Design one wall of a floor guide, 6.1 m long, that keeps a hanging pallet carrier from swaying while it loads. Two such walls face each other.

- Datum: the guide's middle line, at the top of the sleepers that carry it. The sleepers are 60 mm wide and 900 mm apart; the last ones lie 350 mm from the guide's ends.
- A roller of 60 mm diameter and 20 mm width runs along the wall, its mid-height at 44 mm. The wall's face stands 33 mm from the middle.
- The roller pushes outward with up to 2.9 kN, anywhere along the guide.
- Floor anchors take the room beyond 90 mm from the middle.
- The roller's bracket has moving parts up to 110 mm high, which must be screened from feet. Above 188 mm it widens over the wall.
- Wet-cleaned floor. The guide is laid in five lengths, welded to the sleepers and end to end, so 600 pieces are needed a year.

The wall needs a smooth upright face, a foot to stand on and stiffness between sleepers. An angle gives all three in one piece, 1,220 mm long. No standard rolled angle measures 160 x 50 x 5, so it is folded from 5 mm sheet. Sheet of this thickness in S355 can't be folded sharp, so the fold has a radius of 8 mm inside and 13 mm outside. The roller runs well above it.

The leg is 160 high. It screens the bracket's moving parts up to 110 mm and stays below the point where the bracket widens. The 50 mm foot points away from the roller and ends 83 mm from the middle, short of the anchors.

Midway between sleepers the load bends the angle sideways: 2.9 kN x 0.9 m / 4 = 650 Nm. An angle's section is skew, and between sleepers it is free to move up and down as it bends, so this makes about 217 MPa at the foot's edge with a 5 mm wall. At the guide's ends, 320 mm beyond the last sleeper's edge, it is about 310 MPa. That calls for S355 rather than mild steel. The joints nearest the guide's middle lie 290 mm from a sleeper and carry up to 570 Nm, so all four joints are welded through the full wall and ground flush on the roller's side. The leg itself bends over 39 mm above the foot, about 225 MPa, as some 120 mm of its length shares the load.

The finish is hot-dip zinc, for the wet floor. It is ground off where the piece will be welded, and zinc-rich paint covers the bare steel afterwards. With no holes, a piece fits either side of the guide.

The part in CadQuery (millimetres):

```python
"""Floor angle.

x runs away from the roller, y up from the top of the sleepers, z along the guide from the middle of the piece.
x = 0 is the wall's face, 33 mm from the guide's middle line.
"""

import cadquery as cq

FLOOR_ANGLE = (50, 160, 5)
FLOOR_LENGTH = 1220
FLOOR_FOLD = 8  # inside radius, since 5 mm S355 can't be folded sharp

foot, height, wall = FLOOR_ANGLE

angle = (
    cq.Workplane("XY")
    .polyline([(0, 0), (foot, 0), (foot, wall), (wall, wall), (wall, height), (0, height)])
    .close()
    .extrude(FLOOR_LENGTH / 2, both=True)
    .edges(cq.selectors.NearestToPointSelector((wall, wall, 0)))
    .fillet(FLOOR_FOLD)
    .edges(cq.selectors.NearestToPointSelector((0, 0, 0)))
    .fillet(FLOOR_FOLD + wall)
)

result = angle
```
